- The rear wall of a robot's connector box carries every plug from the cabinet and the brake-release buttons. This piece closes that wall.
- Datum: centre of the box's window, which is 490 × 110 mm. Eight M6 nuts sit at x = ±86 and ±258, y = ±64 mm. A foam gasket, 3 mm thick, is to be squeezed to 2 mm.
- Power sockets, each held by four M4 screws from outside: cut-out 112 × 36 at (−115, 0), screws ±65, ±16; cut-out 86 × 36 at (0, 0), turned upright, screws ±51.5 along it and ±16 across.
- Four 24 mm ports at (220, −38), (220, 0), (220, 38) and (−220, −38), M4 screws at ±13.5.
- Seven 16 mm buttons around (110, 0): x −39, −13, 13 at y 20 and −10; one at (39, 5).
- A circuit board behind them on four press-in standoffs, 4.2 mm shank, at ±50, ±35 from the same point.
- Splash outside; plugs pushed in by hand. 1,500 a year.

Many openings in one flat piece suit a laser: no tool to pay for, and the cut-outs keep their places to each other. The panel is S235 steel, painted against splash. The cold-rolled grade DC01 is sold up to 3 mm as a rule, and this plate is 4 mm thick. S235 comes hot-rolled, so it is ordered pickled: neither paint nor a stud's weld holds well on scale.

Without a lead of its own, nothing would surely earth the panel: paint and foam part it from the earthed box, and its power sockets carry 400 V. The M6 screws are no sure path, for they pull only against foam and sit in locking compound. So an M6 weld stud stands on the inner face at (−220, 20), with the paint kept off the stud and a ring 14 mm across round it. It is 16 mm long, which takes a cable lug, a washer and a self-locking nut.

The box's earth screw already holds a lead, and an earth point takes only one. The box's designer is therefore asked for a like stud, bared in the same way, inside the end wall nearest to this one. The harness's designer is asked for a green-yellow lead of 6 mm², as thick as the largest phase core, to join the two studs.

Thickness is settled by the sockets. In 4 mm plate an M4 thread engages over its own diameter, so the socket screws need no nuts behind. The same plate stays stiff between the eight M6 screws, which stand 172 mm apart along each long edge and press the foam.

The outline is 540 × 150 mm. It overlaps the window by 25 mm at the ends and 20 mm above and below, which gives the gasket a full border with the screws inside it.

Button holes are 16.3 mm, for easy entry. The standoffs' holes match their 4.2 mm shanks. Outer corners are rounded to 6 mm and the edges broken, since hands work here.

The part in CadQuery (millimetres):

```python
"""Connector panel. Its outer face lies on z = 0, and the brief's datum at x = 0, y = 122."""

import cadquery as cq

CLEARANCE = {3: 3.4, 4: 4.5, 5: 5.5, 6: 6.6, 8: 9, 10: 11, 12: 13.5, 16: 17.5, 24: 25}


def corners(x, y, centre=(0, 0)):
    return [(centre[0] + i * x, centre[1] + j * y) for i, j in ((1, 1), (-1, 1), (-1, -1), (1, -1))]


PANEL, PANEL_THICKNESS, PANEL_HEIGHT = (540, 150), 4, 122
WINDOW_CORNER = 6
PANEL_SPOTS = [spot for y in (86, 258) for spot in corners(y, 64, (0, PANEL_HEIGHT))]
POWER_SOCKET = dict(cutout=(112, 36), screws=(65, 16), spot=(-115, PANEL_HEIGHT), angle=0)  # size 24B: motors 3 to 6
UPRIGHT_SOCKET = dict(cutout=(86, 36), screws=(51.5, 16), spot=(0, PANEL_HEIGHT), angle=90)  # size 16B: motors 1 and 2
SIGNAL_SPOTS, SPARE_SPOTS = [(220, PANEL_HEIGHT - 38), (220, PANEL_HEIGHT)], [(220, PANEL_HEIGHT + 38), (-220, PANEL_HEIGHT - 38)]
SIGNAL_CUTOUT = 24
SIGNAL_SCREWS = (13.5, 13.5)
BUTTON_THREAD, BUTTON_CENTRE = 16, (110, PANEL_HEIGHT)
BUTTON_SPOTS = [(x, y) for y in (20, -10) for x in (-39, -13, 13)] + [(39, 5)]  # one for each brake, and the one that enables them
BRAKE_BOARD = (110, 80)
BOARD_MARGIN = 5
STANDOFF_SHANK = 4.2
EARTH_STUD, EARTH_STUD_SPOT = (6, 16), (-220, PANEL_HEIGHT + 20)  # M6 weld stud: diameter, length. No paint on it, nor within 14 across
SOCKET_THREAD = 4  # tapped right through, at the major diameter
SOCKET_TAPS = (corners(*POWER_SOCKET["screws"], POWER_SOCKET["spot"]) + corners(*UPRIGHT_SOCKET["screws"][::-1], UPRIGHT_SOCKET["spot"])
               + [spot for centre in SIGNAL_SPOTS + SPARE_SPOTS for spot in corners(*SIGNAL_SCREWS, centre)])


def board_spots(size, centre=(0, 0)):
    return corners(size[0] / 2 - BOARD_MARGIN, size[1] / 2 - BOARD_MARGIN, centre)


def socket_cutout(socket):
    return (
        cq.Workplane("XY", origin=(*socket["spot"], 0))
        .transformed(rotate=(0, 0, socket["angle"]))
        .rect(*socket["cutout"])
        .extrude(PANEL_THICKNESS)
        .edges("|Z")
        .fillet(2)
    )


panel = (
    cq.Workplane("XY")
    .box(*PANEL, PANEL_THICKNESS, centered=(True, True, False))
    .edges("|Z")
    .fillet(WINDOW_CORNER)
    .translate((0, PANEL_HEIGHT, 0))
)
for socket in (POWER_SOCKET, UPRIGHT_SOCKET):
    panel = panel.cut(socket_cutout(socket))

button_spots = [(BUTTON_CENTRE[0] + x, BUTTON_CENTRE[1] + y) for x, y in BUTTON_SPOTS]
for spots, diameter in (
    (SIGNAL_SPOTS + SPARE_SPOTS, SIGNAL_CUTOUT),
    (button_spots, BUTTON_THREAD + 0.3),
    (board_spots(BRAKE_BOARD, BUTTON_CENTRE), STANDOFF_SHANK),
    (PANEL_SPOTS, CLEARANCE[6]),
    (SOCKET_TAPS, SOCKET_THREAD),
):
    holes = cq.Workplane("XY").pushPoints(spots).circle(diameter / 2).extrude(PANEL_THICKNESS)
    panel = panel.cut(holes)

earth_stud = (
    cq.Workplane("XY", origin=(*EARTH_STUD_SPOT, PANEL_THICKNESS))  # on the inner face
    .circle(EARTH_STUD[0] / 2)
    .extrude(EARTH_STUD[1])
)

result = panel.union(earth_stud)
```
